Hold the tape sensor in front of an AGV's drive box. The sensor finds a magnetic tape on the floor by its weak field, about 1.4 mT, so nothing near it may bend that field.

Heights are from the floor; x is from the drive's centre; distances forward are from the box's front face.

- Box: two M5 nuts at x −2 and 56, height 95.
- Sensor: a case 134 mm wide, 50 high and 17 deep. Its front face is 55 mm forward and its underside at height 20. Two M4 threads open in that front face at x ±38, height 60. Its lead leaves at the back.

The sensor's height has to be set by at least 3 mm either way, as tyres wear. Debris on the floor may knock its lower edge backward with 100 N. In the middle setting, stay above height 18; keep within 145 mm of width. One per cart, 200 a year.

The field rules out ordinary steel right beside the sensor. Stainless 304 is practically non-magnetic and needs no coat near the floor, so the bracket is lasered and folded from 2 mm sheet, then tumbled.

It is a Z: a tab on the box, a shelf at height 78, and a front wall down to height 20. The wall is 136 mm wide, 1 mm more than the case on each side. It stands ahead of the case and takes the knocks, while the lead stays free behind.

A 100 N knock at the foot has a 57 mm lever to the upper fold, where the tab is 82 mm wide. That is 5.7 N m on 55 mm³, or 104 MPa, about half the yield.

Two upright slots in the tab give 4 mm of setting either way. Two 4.5 mm holes take the sensor's screws. The shelf also has two 6 mm holes.

The part in FreeCAD (millimetres):

```python
"""Guide bracket. Origin on the motor box's front face, at the floor."""

import FreeCAD as App
import Part
from FreeCAD import Vector

FRONT = Vector(0, -1, 0)
UP = Vector(0, 0, 1)
BOTH = (1, -1)
CLEAR = {3: 3.4, 4: 4.5, 5: 5.5, 6: 6.6, 8: 9}  # clearance holes
GUIDE_T, GUIDE_OUT, GUIDE_HALF, GUIDE_SHELF, GUIDE_FOOT = 2, 57, 68, 78, 20
GUIDE_TOP, GUIDE_TAB, GUIDE_TRAVEL, GUIDE_HOLES_XY = 107, -14, 8, ((-30, -22), (-6, -22))
GUIDE_SLOT_X, GUIDE_SLOT_Z, GUIDE_SCREW_X, GUIDE_SCREW_Z = (-2, 56), 95, 38, 60


def block(x, y, z):
    """A box between two values on each axis."""
    return Part.makeBox(x[1] - x[0], y[1] - y[0], z[1] - z[0], Vector(x[0], y[0], z[0]))


def drill(d, depth, z, *places):
    """Holes from each place down the z axis given."""
    return [Part.makeCylinder(d / 2, depth, Vector(*p), z * -1) for p in places]


def slot(x, z, travel, width, depth):
    """An upright slot, cut back from the plane y = 0."""
    r, h = width / 2, travel / 2
    a, b = Vector(x + r, 0, z + h), Vector(x - r, 0, z + h)
    c, d = Vector(x - r, 0, z - h), Vector(x + r, 0, z - h)
    wire = Part.Wire([
        Part.Arc(a, Vector(x, 0, z + h + r), b).toShape(),
        Part.LineSegment(b, c).toShape(),
        Part.Arc(c, Vector(x, 0, z - h - r), d).toShape(),
        Part.LineSegment(d, a).toShape(),
    ])
    return Part.Face(wire).extrude(FRONT * depth)


def round_bends(shape, radius, *bends):
    """Fillet the edges along x that pass through each (y, z)."""
    edges = [
        e for e in shape.Edges
        if any((e.CenterOfMass - Vector(0, y, z)).Length < 0.01 for y, z in bends)
    ]
    return shape.makeFillet(radius, edges)


# Section of the folded sheet, with an inside radius of GUIDE_T
section = [
    (0, GUIDE_TOP),
    (0, GUIDE_SHELF - GUIDE_T),
    (GUIDE_T - GUIDE_OUT, GUIDE_SHELF - GUIDE_T),
    (GUIDE_T - GUIDE_OUT, GUIDE_FOOT),
    (-GUIDE_OUT, GUIDE_FOOT),
    (-GUIDE_OUT, GUIDE_SHELF),
    (-GUIDE_T, GUIDE_SHELF),
    (-GUIDE_T, GUIDE_TOP),
]
points = [Vector(-GUIDE_HALF, y, z) for y, z in section]
bracket = Part.Face(Part.makePolygon(points + points[:1])).extrude(Vector(2 * GUIDE_HALF, 0, 0))
bracket = round_bends(bracket, GUIDE_T, section[2], section[6])
bracket = round_bends(bracket, 2 * GUIDE_T, section[1], section[5])

bracket = bracket.cut(block((-GUIDE_HALF, GUIDE_TAB), (-7, 0), (GUIDE_SHELF - GUIDE_T, GUIDE_TOP)))
holes = [slot(x, GUIDE_SLOT_Z, GUIDE_TRAVEL, CLEAR[5], GUIDE_T) for x in GUIDE_SLOT_X]
holes += drill(CLEAR[4], GUIDE_T, FRONT, *[(s * GUIDE_SCREW_X, -GUIDE_OUT, GUIDE_SCREW_Z) for s in BOTH])
holes += drill(6, GUIDE_T, UP, *[(x, y, GUIDE_SHELF) for x, y in GUIDE_HOLES_XY])

result = bracket.cut(holes)
Part.show(result)
```
